In a robot's hollow joint, this piece sits on the end of the motor shaft, carries the motor's magnetic encoder ring and houses the bearing that centres a slower cable tube. Measured forward from the brake's rear face: the 17 mm shaft ends at 5.3 mm, and the flat that drives the brake disc, 7.7 mm from the axis, runs right to that end; the brake disc's hub, 22 mm across, ends at 8 mm; the sealed bearing, 12 × 18 × 4 mm, lies from 5 to 1 mm; the encoder ring, of 27.04 mm bore, starts at 1.2 mm. The brake's bore is 23 mm, opening to 30 mm over the last 1.6 mm, and a second magnet ring turns 0.3 mm behind the face. It spins at up to 2,930 rpm beside gear grease that must not get out, and 560 are needed a year.

One small piece must hold shaft, bearing and encoder ring on one axis, so I turn it from 6061 bar. Aluminium also leaves the magnets' field alone, which steel would not.

- The front is a 22 mm sleeve, which leaves 0.5 mm of air all round in the brake's bore. It stands against the brake disc's hub, and that sets its depth.
- A 17.04 mm bore takes the last 2.7 mm of the shaft. That is short, but only the bearing's drag and the ring load it, so retaining compound is enough.
- Behind it an 18.02 mm seat takes the bearing against a shoulder at 5 mm. The wall there is 2 mm. The bearing's seals close the way out for grease along the tube, but the shaft's flat leaves another. Under the round bore it is a channel 0.8 mm deep and 7.2 mm wide that ends at the brake disc's hub, and left open it would let grease creep onto the brake. So once the hub stands against the disc's hub, I have the channel's 2.7 mm filled from behind with an epoxy paste that doesn't run, level with the shaft's end, and wiped clean before the bearing follows.
- A 27 mm rim, 1.1 mm long, centres the encoder ring. It clears the brake's step by 0.4 mm, and the ring turning behind it by 0.4 mm.
- Chamfers of 0.3 mm lead the shaft and the bearing in.

The model, in CadQuery:

```python
"""Ring hub."""

import cadquery as cq

SLIP = 0.04
BRAKE_T = 13
TUBE_D = 12
SHAFT_D = 17
TUBE_BEARING, RING_HUB_D = (TUBE_D, 18, 4), 27  # sealed ball bearing 6701


def turn(profile):
    """Revolves a half section of (radius, z) points."""
    return cq.Workplane("XZ").polyline(profile).close().revolve(360, (0, 0), (0, 1))


def ring_hub_profile():
    """Its z runs rearward from the brake's rear face, so depths forward of that face are negative."""
    shaft, seat, floor, foot, top = (SHAFT_D + SLIP) / 2, (TUBE_BEARING[1] + 0.02) / 2, -1 - TUBE_BEARING[2], 5 - BRAKE_T, -0.1
    return [(shaft + 0.3, foot), (11, foot), (11, -1.2), (RING_HUB_D / 2, -1.2), (RING_HUB_D / 2, top), (seat + 0.3, top), (seat, top - 0.3), (seat, floor), (shaft, floor), (shaft, foot + 0.3)]


def make_ring_hub():
    """On the rotor shaft's end: carries the motor's encoder ring, and the sealed bearing that centres the cable tube and keeps the gear's grease in."""
    return turn(ring_hub_profile())  # its bore is round; epoxy fills the channel over the shaft's flat, against the grease


result = make_ring_hub()
```
